- Carries a small turning robot arm on a bench. Datum: plate centre and top face, x to the right, y to the rear.
- Four rubber feet, 18 mm across, at x ±75, y ±75, each held by an M4 screw from below.
- A steel hub with a 37 mm flange stands at the centre and must be centred there. It has four M4 threads at radius 11, on the x and y axes. An 8 mm shaft end reaches 4 mm below the top face.
- An 8 mm stop pin stands at (0, 54) and takes 67 N sideways.
- Four M4 screws in the turret above, at radius 40.8, must be reachable from below one at a time.
- A 6 x 3 mm magnet at radius 41, 220° from x, works a sensor 1.5 mm above the plate.
- The owner may add two M5 bench screws from above.
- Total weight is 50 N, at worst all on two feet. It includes a 0.5 kg load, which the arm can hold 0.5 m from the centre.
- Indoor use; 400 a year.

The load is small. With all the weight on two feet, bending at the centre is 50 N × 75 mm = 3.8 N m, which gives about 5 MPa across the holes of a plate 6 mm thick. I make it 180 mm square, so the feet sit 6 mm inside the edge.

It is laser cut from 6061-T6, then milled. A recess 37 mm across and 1 mm deep centres the hub, and a 9 mm hole clears the shaft. The hub's screws are countersunk from below. The stop pin is pressed into a 7.98 mm hole through the full thickness.

One 10 mm hole at y = 40.8 serves all four turret screws, because the turret can be turned to bring each one over it. The magnet's pocket is cut from below and leaves a 1.5 mm skin, so the top stays closed. Two countersunk M5 holes at x ±35, y 64 take the bench screws.

On its feet alone the arm can tip. At full reach the load pulls with 0.5 kg × 9.81 × 0.5 m = 2.5 N m and the arm's own overhang with about 1.7 N m, 4.2 N m in all, but the feet hold only 50 N × 75 mm = 3.8 N m. So the bench screws can't be left to the owner's choice: both must be fitted before the arm lifts a load. They are weakest with the load to the rear, where they sit only 11 mm inside the line of the feet. There they hold the missing 0.4 N m with about 40 N between them, which is little for two M5 screws. The brief leaves the screws to the owner, so I ask the lead engineer to have the arm's instructions say that it lifts nothing until both are in. The program says the same beside their holes.

The part in CadQuery (millimetres):

```python
"""Base plate. The origin is at the plate's centre on its underside; the top face, the brief's datum, is at z = 6."""

import math
import cadquery as cq


def polar(r, angle):
    return (r * math.cos(math.radians(angle)), r * math.sin(math.radians(angle)))


def ring_of(r, first=45, count=4):
    return [polar(r, first + k * 360 / count) for k in range(count)]


CLEAR = {3: 3.4, 4: 4.5, 5: 5.5}
SINK = {3: 6.8, 4: 9.0, 5: 11.2}  # ISO 10642 heads
lead_in = 0.3
drive_fit = 0.02
base_swing = 160
base_size, base_t, base_corner = 180, 6, 8
foot_pitch = 150
foot_holes = [(x * foot_pitch / 2, y * foot_pitch / 2) for x in (-1, 1) for y in (-1, 1)]
bench_holes = [(x * 35, 64) for x in (-1, 1)]  # for two M5 screws into the bench; both must be fitted before the arm lifts a load, or it can tip
hub_flange_d, hub_recess, shaft_way_d, hub_holes = 37, 1, 9, ring_of(11)
base_key_angle = 45
cheek_x = 29
cheek_t = 8
cheek_mid = cheek_x + cheek_t / 2
cheek_screw_y = 24
access_d = 10
access_at = (0, math.hypot(cheek_mid, cheek_screw_y))
base_switch_r, base_switch_angle = 41, 60
magnet_hole_d = 6.1
magnet_skin = 1.5
base_magnet = polar(base_switch_r, base_switch_angle + base_swing)
buffer_pin_d = 8
base_buffer_r = 54
base_buffer_at = (0, base_buffer_r)

base_screws = ring_of(math.hypot(*hub_holes[0]), 45 + base_key_angle)

top = cq.Workplane("XY", origin=(0, 0, base_t))
underside = cq.Workplane("YX")  # faces down; its x and y are swapped, which leaves the ring of screws as it is

buffer_hole_d = buffer_pin_d - drive_fit

plate = (
    cq.Workplane("XY")
    .rect(base_size, base_size)
    .extrude(base_t)
    .edges("|Z")
    .fillet(base_corner)
    # hub recess with its lead-in
    .copyWorkplane(top)
    .circle(hub_flange_d / 2)
    .cutBlind(-hub_recess)
    .faces(">Z")
    .edges(cq.selectors.RadiusNthSelector(-1))
    .chamfer(lead_in)
    # holes from the top
    .copyWorkplane(top)
    .pushPoints(foot_holes)
    .hole(4)
    .copyWorkplane(top)
    .pushPoints([(0, 0)])
    .hole(shaft_way_d)
    .copyWorkplane(top)
    .pushPoints(bench_holes)
    .cskHole(CLEAR[5], SINK[5], 90)
    .copyWorkplane(top)
    .pushPoints([base_buffer_at])
    .cskHole(buffer_hole_d, buffer_hole_d + 2 * lead_in, 90)
    .copyWorkplane(top)
    .pushPoints([access_at])
    .hole(access_d)
    # holes from the underside
    .copyWorkplane(underside)
    .pushPoints(base_screws)
    .cskHole(CLEAR[4], SINK[4], 90)
    .copyWorkplane(cq.Workplane("XY"))
    .pushPoints([base_magnet])
    .circle(magnet_hole_d / 2)
    .cutBlind(base_t - magnet_skin)
)

result = plate
```
